Beside its batteries, a small electric kart needs one holder for switches and power parts. Quantity: one a year.

Datum: middle of the rear axle at the battery tray's top face; x right, y forward, z up.

- Reached from above at x = −127: a breaker (10 mm thread, y = 26), a charging socket (16 mm, y = −6) and a snap-in rocker switch (12 × 28 mm, y = −49). Finger force is 50 N.
- A cover's lid lies above, its underside at z = 110. A slot in it, 21 mm wide (x) and 106 mm long, from y = −70 to 36, lets the controls through.
- A speed controller, 58 × 84 × 32 mm, lies on the tray side, with M4 screws at (−133.5, −62) and (−133.5, 34).
- The holder is welded to the tray, which is 1.5 mm steel sheet; the controller's screws pass through both.
- Also to be held: a fuse block (two M4, 18 mm apart), a relay (one M4) and a brake resistor (two M3, offset 21.4 × 39.7 mm), which gets warm.
- Room: x = −168 to −97 at the tray; the foot of the battery strap is beyond. From 5 mm above the tray the strap stands back at x = −81.

Three groups of parts want three faces: controls on top, a controller below, and small power parts between. One sheet folded to a channel on its side gives all three. Its open side faces left, away from the batteries, so screws and plugs can be reached.

The upright web stands at x = −101, 4 mm clear of the strap's foot, and carries fuse block, relay and resistor; as steel sheet it also spreads the resistor's heat. Nuts and screw ends stand up to 6.5 mm out behind it, well above that foot. The foot is 62 mm wide, for the controller. The top is 52 mm wide and stands at z = 106.5, 3.5 mm under the lid, so the controls come up through its slot.

A 50 N push lands 26 mm from the web: 1.3 N·m. It spreads at about 45°, and so loads some 66 mm of the 138 mm bend. In 1.5 mm sheet that is about 53 MPa; even soft steel sheet yields only at about 140 MPa. All openings are laser cut in the flat, with 0.3 mm of play for the panel parts, and both bends go the same way.

The part in CadQuery (millimetres):

```python
"""Switch bracket. A channel on its side: the top carries breaker, charging socket and switch, the web fuse block, brake relay and resistor, the foot the speed controller.

The part's x = 0 is the web's right face, 101 mm left of the brief's datum; y and z are the datum's.
PANEL_TOP and the heights of fuse block, relay and resistor count from the floor, 97.5 mm below the datum."""

import cadquery as cq

SIDES = (-1, 1)
CLEAR = {3: 3.4, 4: 4.5, 5: 5.5, 6: 6.6}  # clearance holes, ISO 273
FRAME_Z = 88
BAY_D = 16
TRAY_T = 1.5
TRAY_Z = FRAME_Z + BAY_D / 2
PANEL_X, PANEL_W, PANEL_FOOT, PANEL_Y, PANEL_TOP = -101, 52, 62, (-74, 64), 204
SWITCH_X, BREAKER_Y, SOCKET_Y, ROCKER_Y = -127, 26, -6, -49
BREAKER_HOLE, SOCKET_HOLE, ROCKER_HOLE, PANEL_PLAY = 10, 16, (12, 28), 0.3
CONTROLLER_AT = (-133.5, -14)
CONTROLLER_HOLES = 96
FUSE_BLOCK_AT = (-38, 184)
FUSE_HOLES = 18
RELAY_AT = (54, 183)
RESISTOR_AT = (-20, 148)
RESISTOR_HOLES = (21.4, 39.7)

CONTROLLER_BOLTS = [(CONTROLLER_AT[0], CONTROLLER_AT[1] + side * CONTROLLER_HOLES / 2) for side in SIDES]
PANEL_H = PANEL_TOP - TRAY_Z - TRAY_T
WEB_BOLTS = [*((FUSE_BLOCK_AT[0], FUSE_BLOCK_AT[1] + side * FUSE_HOLES / 2) for side in SIDES), RELAY_AT]
RESISTOR_BOLTS = [(RESISTOR_AT[0] + side * RESISTOR_HOLES[1] / 2, RESISTOR_AT[1] + side * RESISTOR_HOLES[0] / 2) for side in SIDES]

# the bent sheet: the inside radius is one thickness
part = (
    cq.Workplane("XZ", origin=(0, PANEL_Y[0], 0))
    .polyline([
        (-PANEL_FOOT, 0),
        (0, 0),
        (0, PANEL_H),
        (-PANEL_W, PANEL_H),
        (-PANEL_W, PANEL_H - TRAY_T),
        (-TRAY_T, PANEL_H - TRAY_T),
        (-TRAY_T, TRAY_T),
        (-PANEL_FOOT, TRAY_T),
    ])
    .close()
    .extrude(PANEL_Y[0] - PANEL_Y[1])
    .edges("|Y").filter(lambda e: abs(e.Center().x + TRAY_T) < 0.01).fillet(TRAY_T)
    .edges("|Y and >X").fillet(2 * TRAY_T)
)

# top: breaker, charging socket and switch
part = (
    part.copyWorkplane(cq.Workplane("XY", origin=(0, 0, PANEL_H)))
    .moveTo(SWITCH_X - PANEL_X, BREAKER_Y).circle((BREAKER_HOLE + PANEL_PLAY) / 2)
    .moveTo(SWITCH_X - PANEL_X, SOCKET_Y).circle((SOCKET_HOLE + PANEL_PLAY) / 2)
    .moveTo(SWITCH_X - PANEL_X, ROCKER_Y).rect(*(size + PANEL_PLAY for size in ROCKER_HOLE))
    .cutBlind(-TRAY_T)
)

# web: fuse block, brake relay and resistor
for bolts, d in ((WEB_BOLTS, 4), (RESISTOR_BOLTS, 3)):
    part = (
        part.copyWorkplane(cq.Workplane("YZ"))
        .pushPoints([(y, z - TRAY_Z - TRAY_T) for y, z in bolts])
        .circle(CLEAR[d] / 2)
        .cutBlind(-TRAY_T)
    )

# foot: speed controller
part = (
    part.copyWorkplane(cq.Workplane("XY", origin=(0, 0, TRAY_T)))
    .pushPoints([(x - PANEL_X, y) for x, y in CONTROLLER_BOLTS])
    .circle(CLEAR[4] / 2)
    .cutBlind(-TRAY_T)
)

result = part
```
